Design the trailing arm that carries and lifts the scrubber's rear squeegee. Datum: its level pivot axis, at the machine's middle.

- Pivot: two 12 mm screws, heads inside the arm, in fixed cheeks 146 mm apart. Flanged bushes 12 x 16 x 6 go in the arm. Each side needs 4.1 mm for washer, flange and play.
- Below: a plate 137.8 mm wide is welded on, its top 31.3 mm under the axis, from 34 to 132 mm behind it.
- Swing pin: upright, 100 mm behind; its 18 mm head ends 20 mm above the axis and is driven from above.
- Actuator: two 4 mm lugs, 21 mm clear between them, with 40 mm feet, centred 50 mm behind, standing 60 mm above the axis. Their eye is 30 mm higher and is pulled forward, 27.5° upward, with 2,000 N at most.
- A fixed 50 mm tube lies 54 mm ahead and 25 mm above.

It moves 12° up and 5° down, in spray. 2,000 a year.

The arm has to join two pivots, a plate below and a lug seat above, so one folded U does it: two cheeks and a bridge of 6 mm S235, 137.8 mm wide outside. It is laser-cut and bent, then powder-coated after welding.

The bridge is 56 mm long, just enough for the lugs' 40 mm feet and their welds. It stops 20 mm short of the swing pin's axis, so a key reaches the pin from above. The upward part of the pull, 924 N, bends it by 462 N × 53 mm / 336 mm³ = 73 MPa. The forward part twists it as well, by about 43 MPa, and the two together stay well under yield. With the arm raised by 12° the pull stands steeper on it and the bending grows to about 100 MPa, which is still safe.

The cheeks end in a round nose 20 mm ahead of the pivot, which clears the fixed tube by more than 10 mm through the whole movement. Their feet give 94 mm of weld each. The 16 mm bores are reamed for the bushes.

The model, in FreeCAD:

```python
"""Squeegee arm, in the machine's coordinates: its pivot axis runs along x at y = 1000, z = 105; +y points to the rear, z up."""

import math
import FreeCAD as App
import Part
from FreeCAD import Vector

FAR = 1600
PLATE, SHEET, PLATE_R = 6, 4, 8
SPINE_X = 85
BUSH_D = 16
BUSH_FLANGE = 1.5
PLAY = 0.2
END_PLAY = 0.6
WASHER = 2
ARCH_Z = 56
ARM_Y = 1000
ARM_Z = 105
ARM_TOP = 165
CARRIER_Z = ARCH_Z + SHEET + PLATE
TONGUE_Z = CARRIER_Z + PLAY + BUSH_FLANGE


def outline(corners):
    """The face of a polygon of corners (point, radius)."""
    arcs = []
    for k, (p, r) in enumerate(corners):
        if not r:
            arcs.append((p, None, p))
            continue
        back = (corners[k - 1][0] - p).normalize()
        on = (corners[(k + 1) % len(corners)][0] - p).normalize()
        half = back.getAngle(on) / 2
        leg = r / math.tan(half)
        middle = p + (back + on).normalize() * (r / math.sin(half) - r)
        arcs.append((p + back * leg, middle, p + on * leg))
    edges = []
    for (start, middle, end), following in zip(arcs, [*arcs[1:], arcs[0]]):
        if middle is not None:
            edges.append(Part.Arc(start, middle, end).toShape())
        if (following[0] - end).Length > 1e-4:
            edges.append(Part.LineSegment(end, following[0]).toShape())
    return Part.Face(Part.Wire(edges))


def prism(axis, points, start, end):
    """A polygon of corners (u, v) or (u, v, radius), drawn out along "x" (u, v = y, z) or "y" (x, z)."""
    corners = []
    for p in points:
        spot = Vector(start, p[0], p[1]) if axis == "x" else Vector(p[0], start, p[1])
        corners.append((spot, p[2] if len(p) > 2 else 0))
    way = Vector(1, 0, 0) if axis == "x" else Vector(0, 1, 0)
    return outline(corners).extrude(way * (end - start))


CHEEK_IN = SPINE_X - 2 * PLATE
ARM_OUT = CHEEK_IN - WASHER - END_PLAY - BUSH_FLANGE
ARM_IN = ARM_OUT - PLATE

foot = TONGUE_Z + PLATE

# bent plate, open at the bottom
arm = prism("y", [
    (-ARM_OUT, foot),
    (-ARM_OUT, ARM_TOP, PLATE_R + PLATE),
    (ARM_OUT, ARM_TOP, PLATE_R + PLATE),
    (ARM_OUT, foot),
    (ARM_IN, foot),
    (ARM_IN, ARM_TOP - PLATE, PLATE_R),
    (-ARM_IN, ARM_TOP - PLATE, PLATE_R),
    (-ARM_IN, foot),
], 970, 1140)

# side profile
side = prism("x", [
    (1024, 170),
    (1024, 132, 8),
    (ARM_Y - 20, ARM_Z + 18, 18),
    (ARM_Y - 20, ARM_Z - 18, 18),
    (1034, foot),
    (1128, foot),
    (1128, foot + 22, 10),
    (1080, 132, 10),
    (1080, 170),
], -FAR, FAR)

# pivot bores
bore = Part.makeCylinder(BUSH_D / 2, 2 * FAR, Vector(-FAR, ARM_Y, ARM_Z), Vector(1, 0, 0))

result = arm.common(side).cut(bore)
Part.show(result)
```
